This plate holds a small servo motor, shaft down, and slides to tension its belt: 2 mm back and 8 mm forward of the taut position, from which all sizes count, x forward. It rests on four posts with M4 threads at (-13, ±37.5) and (6, ±37.5); the motor is 40 mm square with a 30 mm pilot and two M4 screws on a 46 mm circle at 45°, and its belt pulls 50 N forward at the peak, 8 mm below the plate. At the forward end, plate and motor must drop in past a fixed bridge whose edge lies at x 32 up to y ±22, slants to x 22.7 at ±44 and has pads beyond y ±44 from x 15; another motor's face stands at x -28 between y ±20, and on each side the edge of an upright sheet bracket at x -29.8, from y ±37 to ±39. The tension must be measurable by pulling, and 3,000 are made yearly.

Belt pull is small, so the thickness follows from the motor's screws: 4 mm of S235 gives an M4 thread as deep as its diameter, without nuts underneath. The outline has no bends and is laser cut, then tapped and zinc plated.

Four slots give the 10 mm of travel. Their screws sit at y ±37.5, and the plate ends at ±42.5. That leaves 2.75 mm of steel outside the slots and 1.5 mm to the bridge's pads.

The front corners are cut at a slant that follows the bridge's edge, so the plate passes when it is slid 8 mm forward. The rear edge is set in to x -22 in the middle, which leaves about 4 mm to the other motor when the belt is pulled tight. Beside it the plate reaches back to x -26, which then leaves 1.8 mm to the brackets. A 30.2 mm hole takes the motor's pilot. Two 4.5 mm holes near the rear hold the cord of a force gauge, which sets the belt tension before the screws are tightened.

CAD program (CadQuery, mm):

```python
"""Lift motor plate."""

import cadquery as cq

CLEAR = {3: 3.4, 4: 4.5, 5: 5.5, 8: 9, 10: 11}
THICK_SHEET = 4
MOTOR_100 = {"pilot": 30, "pcd": 46, "screws": 2}
LIFT_SLOTS = {"xs": (-13, 6), "y": 37.5, "take_up": 2, "slack": 8}  # the screws of a sliding plate, and its travel back and forward from where the belt is taut; slid forward, the pulley's flange needs 447 of the belt's 453
HOOK_HOLE = (-17, 27)
LIFT_PLATE_EDGE = [(-22, 20), (-26, 30), (-26, 42.5), (13, 42.5), (22, 22)]  # half of its outline


def both_sides(places):
    return [(x, way * y) for x, y in places for way in (-1, 1)]


travel = LIFT_SLOTS["take_up"] + LIFT_SLOTS["slack"]
slot_x = (LIFT_SLOTS["take_up"] - LIFT_SLOTS["slack"]) / 2

# A plate that slides on four screws to set a belt's tension.
plate = (
    cq.Workplane("XY")
    .polyline(LIFT_PLATE_EDGE + [(x, -y) for x, y in LIFT_PLATE_EDGE[::-1]])
    .close()
    .extrude(THICK_SHEET)
    .edges("|Z")
    .fillet(4)
    .faces(">Z")
    .workplane(origin=(0, 0, 0))
    .hole(MOTOR_100["pilot"] + 0.2)
    .polarArray(MOTOR_100["pcd"] / 2, 45, 360, MOTOR_100["screws"])
    .hole(4)
    .pushPoints(both_sides([HOOK_HOLE]))
    .hole(CLEAR[4])  # for the cord of a force gauge
    .pushPoints(both_sides([(slot_x + dx, LIFT_SLOTS["y"]) for dx in LIFT_SLOTS["xs"]]))
    .slot2D(travel + CLEAR[4], CLEAR[4])
    .cutBlind(-THICK_SHEET)
)

result = plate
```
